Turning this part by finger and thumb sets the gap of a pair of locking pliers. It runs in an M8 x 1.25 thread, 9.5 mm long, at the tail of a steel handle. Distances are taken from that tail's end face.

The tip pushes a hardened link with a round heel, which sits 39.5 mm inside when the jaws are shut and 15.75 mm inside at the widest gap. When the tool is locked the thrust reaches 2,900 N, and the setting must not creep. The user needs a little travel beyond the shut position to grip thin work harder. With the jaws shut, it should stand no more than 15 mm out of the tail. Hands may be oily; 50,000 a year.

I head this cold from 23MnB4 wire, roll the thread and knurl, and harden it, because the tip takes the link's thrust on a small contact.

The shank is 46 mm long: 39.5 mm to reach the link with the jaws shut, and 6.5 mm left over, of which 4.5 mm is thread for tightening on thin work. The knob is 5.5 mm high, so the screw then stands 12 mm out. At 16.5 mm across, the knob is 2.3 times the 7.2 mm wire, which heading can fill in two blows. A diamond knurl 0.35 mm deep gives oily fingers a hold.

The thread stops 2 mm short of the knob at a plain 7.2 mm neck, since rolling can't run up to the head. The lead angle is 3.2 degrees, so friction holds the setting. Stress in the thread's core is low: 2,900 / 33 = 88 MPa.

The model, in FreeCAD:

```python
"""Adjusting screw.

Z = 0 is the knob's face toward the handle, 6.5 mm outside the tail's end face
when the jaws are shut; +Z runs into the handle, to the tip.
"""

import math

import FreeCAD as App
import Part
from FreeCAD import Vector

THREAD_D = 8
NECK_D = 7.2
NECK_L = 2
KNOB_D, KNOB_H = 16.5, 5.5
KNURLS, KNURL_DEPTH, KNURL_ANGLE = 32, 0.35, 30  # rolled diamond knurl
SHANK_L = 46
SCREW_CHAMFER, NECK_R = 0.5, 0.4

ORIGIN = Vector(0, 0, 0)
X_AXIS = Vector(1, 0, 0)
Z_AXIS = Vector(0, 0, 1)

# half section, from the neck up to the tip and round the knob
neck_foot = Vector(NECK_D / 2 + NECK_R, 0, 0)
neck_side = Vector(NECK_D / 2, 0, NECK_R)
bend = NECK_R * (1 - math.sqrt(0.5))
neck_fillet = Part.Arc(
    neck_foot, Vector(NECK_D / 2 + bend, 0, bend), neck_side
).toShape()
outline = Part.makePolygon(
    [
        neck_side,
        Vector(NECK_D / 2, 0, NECK_L),
        Vector(THREAD_D / 2, 0, NECK_L),
        Vector(THREAD_D / 2, 0, SHANK_L - SCREW_CHAMFER),
        Vector(THREAD_D / 2 - SCREW_CHAMFER, 0, SHANK_L),
        Vector(0, 0, SHANK_L),
        Vector(0, 0, -KNOB_H),
        Vector(KNOB_D / 2 - SCREW_CHAMFER, 0, -KNOB_H),
        Vector(KNOB_D / 2, 0, -KNOB_H + SCREW_CHAMFER),
        Vector(KNOB_D / 2, 0, -SCREW_CHAMFER),
        Vector(KNOB_D / 2 - SCREW_CHAMFER, 0, 0),
        neck_foot,
    ]
)
profile = Part.Face(Part.Wire([neck_fillet] + outline.Edges))
screw = profile.revolve(ORIGIN, Z_AXIS, 360)

for slant in (KNURL_ANGLE, -KNURL_ANGLE):
    cutter = Part.makeBox(1, 1, 2 * KNOB_H, Vector(0, 0, -KNOB_H))
    cutter = cutter.rotated(ORIGIN, Z_AXIS, -45)
    cutter = cutter.rotated(ORIGIN, X_AXIS, slant)
    cutter = cutter.translated(Vector(KNOB_D / 2 - KNURL_DEPTH, 0, -KNOB_H / 2))
    grooves = [
        cutter.rotated(ORIGIN, Z_AXIS, i * 360 / KNURLS) for i in range(KNURLS)
    ]
    screw = screw.cut(grooves)

result = screw.removeSplitter()
Part.show(result)
```
